Design the solid insulation of a 24 kV plug-in arrester (125 kV impulse, 6,000 a year). Head axis X and leg axis Z cross at the datum; rear and up are positive.

- Earthed screen's inside: 87 mm head, 69 mm rear collar to x = 107; leg 102 mm, then 85 mm, ending at z = -308. A 10 mm gate on top.
- Inserts: live 54 mm cage, x = ±30, with a 55 mm skirt down to z = -111; live 33.7 mm tube, x = -160 to -5; 47 mm core down to z = -342.2, then a 42 mm electrode to -348.2.
- Front cone: 56 mm at x = -70.5 to 46 mm at -160.5, last 6 mm bare; 70 mm shoulder behind.
- Rear plug: 56 to 46 mm over 90 mm from x = 107; watertight.
- Steel cap: 79.4 mm inside, z = -348.2 to -337, with six 10 mm holes on a 59 mm circle, the first 30° from the X axis.
- Gas from a failed core leaves six upright rows of windows, in line with those holes, reaching down to z = -309.6 over a 42.2 mm film. It must exit downward.

Any void between the live parts and the screen would discharge, so I inject EPDM over the primed inserts and let it bond. In the head it is 16.5 mm thick. For a 125 kV impulse that gives 125 / (27 × ln(43.5/27)) = 9.7 kV/mm at the cage.

The front cone follows the given taper. The rear socket is 1.5 mm smaller than the plug across its whole length, so the rubber stretches and seals. At the foot the rubber closes onto the last 6 mm of the bare electrode, which seals the core's end. A 0.6 mm bead grips inside the cap.

Six blind ducts rise 50 mm from the cap's holes, tapering from 10 to 9 mm so that their pins draw. They overlap the windows by 11 mm, with about 4 mm of rubber between duct and film. That is the thinnest way out for gas; straight out through the leg it is about 24 mm.

CAD program (CadQuery, mm):

```python
"""Insulation. Insulating EPDM between the screens; it forms the cone, most of the socket and the bare foot."""

import cadquery as cq

CONE_TIP_D, CONE_ROOT_D, CONE_L = 46, 56, 90
SHOULDER_D, SHOULDER_L = 70, 10.5
BARE_TIP_L = 6  # the metal tip lies within the cone's 90
SOCKET_GRIP = 1.5  # the socket is this much smaller than the plug
HEAD_D, HEAD_FRONT, HEAD_REAR, FRONT_EDGE_R, REAR_EDGE_R = 92, -60, 91, 3, 4.5
COLLAR_D, COLLAR_L = 74, 16
UPPER_LEG_D, LOWER_LEG_D, LEG_APEX_D, BLEND_R = 107, 90, 91, 3
HIP_Z, STEP_TOP_Z, STEP_BOTTOM_Z, SCREEN_END_Z = -50, -141, -156, -308
SCREEN_T = 2.5
BOSS_H = 6.5
GATE_D = 10
NOZZLE_L = 3
BAND_END_Z, FOOT_TOP_Z, CAP_Z = -319.5, -324, -349
CAP_D, CAP_H, CAP_T, CAP_R = 81, 12, 0.8, 1.6
BEAD_H, BEAD_W = 0.6, 6  # a bead on the foot, drawn free, that grips inside the cap
TUBE_D = 33.7
ROD_PROUD = 0.5  # the rod stands out of the tube, and takes the whole clamping force
LUG_T = 10
CAGE_D = 54
CAGE_L = 60
CAGE_NECK_D = 44
SKIRT_T, SKIRT_LAP = 4, 42  # the skirt laps the stack, and grades it: the worst block takes 1.2 times its share
CAGE_GRIP = 1  # drawn free; it stretches over tube, lug and shell, so that no insulation reaches the contacts
BLOCK_D, BLOCK_H, BLOCKS = 42, 24, 10  # 3 kV a block, with metallised faces
DISC_T = 0.3
SPACER_H = 5  # picked from 1 to 9 in steps of 0.25, to bring each pressed core to length
CORE_TOP_Z, UPPER_ELECTRODE_H = -30, 34
KEY_FROM = 6
FILM_T = 0.1
SHELL_D = 47
VENTS, VENT_ROWS, VENT_W, HOOP_W = 6, 3, 5, 8  # open windows along the whole stack, between hoops
DUCT_D, DUCT_END_D, DUCT_CIRCLE_D, DUCT_L = 10, 9, 59, 50  # lead a failed stack's gas from the windows down through the cap
CHAMFER = 0.8
TAPER = (CONE_ROOT_D - CONE_TIP_D) / CONE_L
CONE_ROOT_X = HEAD_FRONT - SHOULDER_L
TIP_X = CONE_ROOT_X - CONE_L
TUBE_X = TIP_X + ROD_PROUD
MOUTH_X = HEAD_REAR + COLLAR_L
SOCKET_FLOOR_X = MOUTH_X - CONE_L
ROD_L = -LUG_T / 2 - TIP_X
TUBE_L = ROD_L - ROD_PROUD
BOSS_TOP_Z = HEAD_D / 2 + BOSS_H
FOOT_D = CAP_D - 2 * CAP_T
BEAD_Z = CAP_Z + (CAP_H + CAP_T + CAP_R) / 2
CORE_BOTTOM_Z = CAP_Z + CAP_T
CORE_L = CORE_TOP_Z - CORE_BOTTOM_Z
STACK_H = BLOCKS * BLOCK_H + 2 * DISC_T
STACK_TOP_Z = CORE_TOP_Z - UPPER_ELECTRODE_H - SPACER_H
VENT_PITCH = (STACK_H + HOOP_W) / VENT_ROWS
VENT_ANGLE = 180 / VENTS  # from X to the first duct and window row, in line with the cap's holes


def turned(outline, axis="Z"):
    """A solid of revolution from corners (x, z) or (x, z, fillet radius)."""
    points = [corner[:2] for corner in outline]
    section = cq.Sketch().polygon(points + points[:1])
    for x, z, radius in (corner for corner in outline if len(corner) == 3):
        section = section.vertices(cq.selectors.NearestToPointSelector((x, z, 0))).fillet(radius).reset()
    axis_end = (1, 0, 0) if axis == "X" else (0, 1, 0)
    return cq.Workplane("XZ").placeSketch(section).revolve(360, (0, 0, 0), axis_end)


def socket_r(x):
    """Radius of the rear socket at x."""
    return (CONE_ROOT_D - SOCKET_GRIP - TAPER * (MOUTH_X - x)) / 2


def barrel(inset):
    """The solid head with its rear collar."""
    head, collar, front, rear = HEAD_D / 2 - inset, COLLAR_D / 2 - inset, HEAD_FRONT + inset, HEAD_REAR - inset
    return turned([(front, 0), (front, head, FRONT_EDGE_R - inset), (rear, head, REAR_EDGE_R - inset),
                   (rear, collar, 0.5 + inset), (MOUTH_X, collar), (MOUTH_X, 0)], "X")


def tee(inset):
    """The solid T, from the outside of the screen (inset 0) or from its inside."""
    upper, lower = UPPER_LEG_D / 2 - inset, LOWER_LEG_D / 2 - inset
    leg = turned([(0, 0), (LEG_APEX_D / 2 - inset, 0), (upper, HIP_Z), (upper, STEP_TOP_Z, 5),
                  (lower, STEP_BOTTOM_Z, 5), (lower, SCREEN_END_Z), (0, SCREEN_END_Z)])
    return barrel(inset).union(leg).edges("%BSPLINE").fillet(BLEND_R)


def cage():
    """The outside of the inner screen, with its rims rounded against the field; the hem also leads the core in."""
    end, skirt, bore, hem_z = CAGE_L / 2, SHELL_D / 2 + SKIRT_T, (SHELL_D - CAGE_GRIP) / 2, STACK_TOP_Z - SKIRT_LAP
    neck = turned([(0, 0), (CAGE_NECK_D / 2, 0), (skirt, CORE_TOP_Z, 10), (skirt, hem_z, SKIRT_T / 2), (bore, hem_z, SKIRT_T / 2),
                   (bore, CORE_TOP_Z - CHAMFER), (bore - CHAMFER, CORE_TOP_Z), (0, CORE_TOP_Z)])
    return turned([(-end, 0), (-end, CAGE_D / 2, 6), (end, CAGE_D / 2, 3), (end, 0)], "X").union(neck)


def socket():
    """The room for the front connector's insulating plug."""
    return turned([(SOCKET_FLOOR_X, 0), (SOCKET_FLOOR_X, socket_r(SOCKET_FLOOR_X)),
                   (MOUTH_X, socket_r(MOUTH_X)), (MOUTH_X, 0)], "X")


def core():
    """The room for the core; the rubber fills the windows that the winding leaves open."""
    # below the shell the rubber bonds to the electrode and seals the core
    shell_bottom = cq.Workplane("XY", origin=(0, 0, CORE_BOTTOM_Z + KEY_FROM))
    body = shell_bottom.circle(SHELL_D / 2).extrude(CORE_L - KEY_FROM)
    windows = (
        cq.Workplane("YZ", origin=(SHELL_D / 2 - VENT_W, 0, STACK_TOP_Z - STACK_H / 2))
        .rarray(1, VENT_PITCH, 1, VENT_ROWS)
        .slot2D(VENT_PITCH - HOOP_W, VENT_W, 90)
        .extrude(2 * VENT_W)
    )
    for k in range(VENTS):
        body = body.cut(windows.rotate((0, 0, 0), (0, 0, 1), VENT_ANGLE + 360 * k / VENTS))
    stack = cq.Workplane("XY", origin=(0, 0, CORE_BOTTOM_Z + KEY_FROM)).circle(BLOCK_D / 2 + FILM_T).extrude(CORE_L - KEY_FROM)
    electrode = cq.Workplane("XY", origin=(0, 0, CORE_BOTTOM_Z)).circle(BLOCK_D / 2).extrude(CORE_L)
    return body.union(stack).union(electrode)


nose_x, nose_r = TIP_X + BARE_TIP_L, (CONE_TIP_D + TAPER * BARE_TIP_L) / 2
nose = turned([(nose_x, 0), (nose_x, nose_r, 1), (CONE_ROOT_X, CONE_ROOT_D / 2, 1),
               (CONE_ROOT_X, SHOULDER_D / 2, 1), (0, SHOULDER_D / 2), (0, 0)], "X")
foot = turned([(0, SCREEN_END_Z), (LOWER_LEG_D / 2, SCREEN_END_Z), (LOWER_LEG_D / 2, BAND_END_Z, 1.5),
               (FOOT_D / 2, FOOT_TOP_Z, 1.5), (FOOT_D / 2, BEAD_Z + BEAD_W / 2), (FOOT_D / 2 + BEAD_H, BEAD_Z, 2),
               (FOOT_D / 2, BEAD_Z - BEAD_W / 2), (FOOT_D / 2, CORE_BOTTOM_Z, CAP_R), (0, CORE_BOTTOM_Z)])
sprue = cq.Workplane("XY").circle(GATE_D / 2).extrude(BOSS_TOP_Z - NOZZLE_L)  # the sprue stays, bonded in the boss
tube = cq.Workplane("YZ", origin=(TUBE_X, 0, 0)).circle(TUBE_D / 2).extrude(TUBE_L)
duct = turned([(0, 0), (DUCT_D / 2, 0), (DUCT_END_D / 2, DUCT_L, 3), (0, DUCT_L)])
ducts = (
    cq.Workplane("XY", origin=(0, 0, CORE_BOTTOM_Z))
    .polarArray(DUCT_CIRCLE_D / 2, VENT_ANGLE, 360, VENTS)
    .eachpoint(lambda loc: duct.val().moved(loc), True)
)

rubber = (
    tee(SCREEN_T)
    .union(nose)
    .union(foot)
    .union(sprue)
    .cut(cage())
    .cut(socket())
    .cut(tube)
    .cut(core())
    .cut(ducts)  # a thin wall keeps the core sealed until the gas bursts it
)

result = rubber
```
